- Lid over the front electronics bay of a helicopter pod; also the panel for its aircraft plugs. Rain, 70 m/s.
- Datum: pan axis on the housing's rim; x forward, heights from the rim (mm).
- Rim: x -76 to 44, y ±62. Opening: x -69 to 37, y ±55. Seal: 1.5 silicone sheet, squeezed by a quarter.
- M2.5 threads at x / ±y: -72.2/20; -58, -34, -10 and 20/58.5; 40.5/22.
- Inside, a pan unit reaches 9.3 high within 29 of the axis; its leads, behind it, 10.5.
- Above: a nose cover at 12.2 from x -1.5 forward, and from x -11 beyond y ±57.5; a bridge at 24.5 over x -18 to 4.
- Beside it: rails with their faces at y ±62, 8.5 high, from x -16 back; the nose's wall, 12.2 high, at x 44 and, from x -11 forward, at y ±62.2.
- M12 sockets with inside nuts at (-34, 39) and (-34, 17), an M12 vent at (-31, -4), two 1.2 leads at (-12.5, 12).
- Behind x -76 the next cover falls 17°, its top 7.7 above its sloping rim.
- 100 per year.

Two ceilings shape this lid. Under the nose cover it may be only 12 mm high, so the front is flat with a 2 mm skin and clears the pan unit by 0.7 mm. Behind that it rises to 19 mm, well under the bridge, and gives room for sockets and nuts. A 45° face joins the two levels and ends at x -2, just behind the nose cover.

It is milled from 6061-T6 plate, hollow side first. Under the sockets the hollow stops at 15.5 mm. With 1 mm spot faces of 17 mm diameter, the sockets clamp on 2.5 mm of metal.

The screws sit in 5 mm counterbores with their seats 6 mm over the rim. Their 2.5 mm heads end at 8.5 mm, clear of the nose cover. A 1.15 mm recess inside a narrow lip sets the gasket's squeeze. The rear is cut at 17°, flush with the next cover.

A lid as large as the rim would have no clearance at its sides and front: it would be 124 mm wide, just the space between the rails, and its front would touch the nose's wall. So both sides and the front stand in by 0.2 mm, which makes the lid 123.6 mm wide and ends it at x 43.8. The recess keeps its place over the rim. On these three sides the lip, and the wall outside the counterbores, are therefore 0.8 mm wide; at the rear the lip is 1 mm.

The model, in build123d:

```python
"""Deck cover. z = 0 lies 144 below the rim; x and y are as in the brief."""

from functools import cache
from math import cos, radians, sin
from build123d import *

CLEAR = {1.6: 1.8, 2: 2.2, 2.5: 2.7, 3: 3.4, 4: 4.5}
GASKET = 1.15
GASKET_LIP = 1  # from the rim's edge to the recess
DECK_PLAY = 0.2  # to the rails and the nose's wall; it leaves 0.8 of the lip there
RECESS_R = 3.2
HALF_W = 62
FRONT_X = 44
RIM_Z = 144
CORNER_R = 6
BREAK_X = -76
TOP_SLOPE = 17
BAY_FROM_X = -69
WALL = 7
BAY_R = 6.5
LEAD_HOLE = 5
COVER_T = 7.7
BULKHEAD_SCREW_X, BULKHEAD_SCREW_Y = (-79.4, -72.2), 20  # x of the next cover's front pair of screws and of this lid's rear pair, and the y of both
DECK_Z, DECK_TOP, DECK_TOP_X, DECK_TOP_HALF, DECK_SKIN = 156, 163, -9, 50, 2
DECK_ROOMS = [(BAY_FROM_X, FRONT_X - WALL, HALF_W - WALL, 151), (-58, FRONT_X - WALL, HALF_W - WALL, DECK_Z - DECK_SKIN), (-50, -6.5, 49.5, 157.5), (-44.5, -9, 49.5, 159.5)]
DECK_SCREWS, DECK_SCREW_Z = [(BULKHEAD_SCREW_X[1], BULKHEAD_SCREW_Y), (-58, 58.5), (-34, 58.5), (-10, 58.5), (20, 58.5), (40.5, 22)], 150
PORT_D, VENT_AT, GNSS_LEAD_AT = 12.2, (-31, -4), (-12.5, 12)
PLUG_AT, DATA_AT, PLUG_SEAT_Z, PLUG_SEAT_D = (-34, 39), (-34, 17), 162, 17  # M12 sockets for supply and Ethernet, with room for plugs 20 across
DOWN = (Align.CENTER, Align.CENTER, Align.MAX)
CUT = Mode.SUBTRACT


def mirrored(half):
    return [*half, *[(x, -y) for x, y in reversed(half)]]


def on(points, z, down=False):
    return [Location((x, y, z), (180 * down, 0, 0)) for x, y in points]


def outline(points, radius=0, where=lambda v: True):
    """A face through the points, with the chosen corners rounded."""
    turn = sum(a[0] * b[1] - a[1] * b[0] for a, b in zip(points, [*points[1:], points[0]]))
    with BuildSketch(mode=Mode.PRIVATE) as face:
        Polygon(*(points if turn > 0 else points[::-1]), align=None)
        if radius:
            fillet([v for v in face.vertices() if where(v)], radius)
    return face.sketch


def oblong(x0, x1, y0, y1, radius=0):
    return outline([(x0, y0), (x1, y0), (x1, y1), (x0, y1)], radius)


def inset(face, by):
    with BuildSketch(mode=Mode.PRIVATE) as smaller:
        add(face)
        if by:
            offset(amount=-by, kind=Kind.INTERSECTION)
    return smaller.sketch


def layer(face, z0, z1, mode=Mode.ADD, plane=Plane.XY):
    """Extrudes the face between two heights over the plane."""
    return extrude(plane.offset(z0) * face, amount=z1 - z0, dir=plane.z_dir, mode=mode)


def drilled(places, d, depth):
    with Locations(*places):
        Cylinder(d / 2, depth, align=DOWN, mode=CUT)


SLOPE = Plane((BREAK_X, 0, RIM_Z), x_dir=(cos(radians(TOP_SLOPE)), 0, sin(radians(TOP_SLOPE))), z_dir=(-sin(radians(TOP_SLOPE)), 0, cos(radians(TOP_SLOPE))))


def deck_plan(play=0):
    """The rim's outline, its sides and front set in by the play."""
    return outline(mirrored([(BREAK_X, HALF_W - play), (FRONT_X - play, HALF_W - play)]), CORNER_R - play, lambda v: v.X > 0)


def deck_recess():
    with BuildSketch(mode=Mode.PRIVATE) as room:
        add(inset(deck_plan(), GASKET_LIP))
        fillet(room.vertices().group_by(Axis.X)[0], RECESS_R)
    return room.sketch


@cache
def make_deck_cover():
    rise = DECK_TOP - DECK_Z
    with BuildPart() as deck:
        layer(deck_plan(DECK_PLAY), RIM_Z, DECK_Z)
        loft([Pos(0, 0, z) * oblong(BREAK_X, DECK_TOP_X + out, -DECK_TOP_HALF - out, DECK_TOP_HALF + out) for z, out in ((DECK_Z, rise), (DECK_TOP, 0))], ruled=True)
        split(bisect_by=SLOPE.offset(COVER_T), keep=Keep.BOTTOM)
        layer(deck_recess(), RIM_Z, RIM_Z + GASKET, CUT)
        for x0, x1, half, z in DECK_ROOMS:
            layer(oblong(x0, x1, -half, half, BAY_R), RIM_Z, z, CUT)
        drilled(on(mirrored(DECK_SCREWS), DECK_Z), CLEAR[2.5], 15)
        drilled(on(mirrored(DECK_SCREWS), DECK_TOP), 5, DECK_TOP - DECK_SCREW_Z)
        drilled(on([PLUG_AT, DATA_AT], DECK_TOP), PLUG_SEAT_D, DECK_TOP - PLUG_SEAT_Z)
        drilled(on([VENT_AT, PLUG_AT, DATA_AT], DECK_TOP), PORT_D, 5)
        drilled(on([GNSS_LEAD_AT], DECK_TOP), LEAD_HOLE, 5)
    return deck.part


result = make_deck_cover()
```
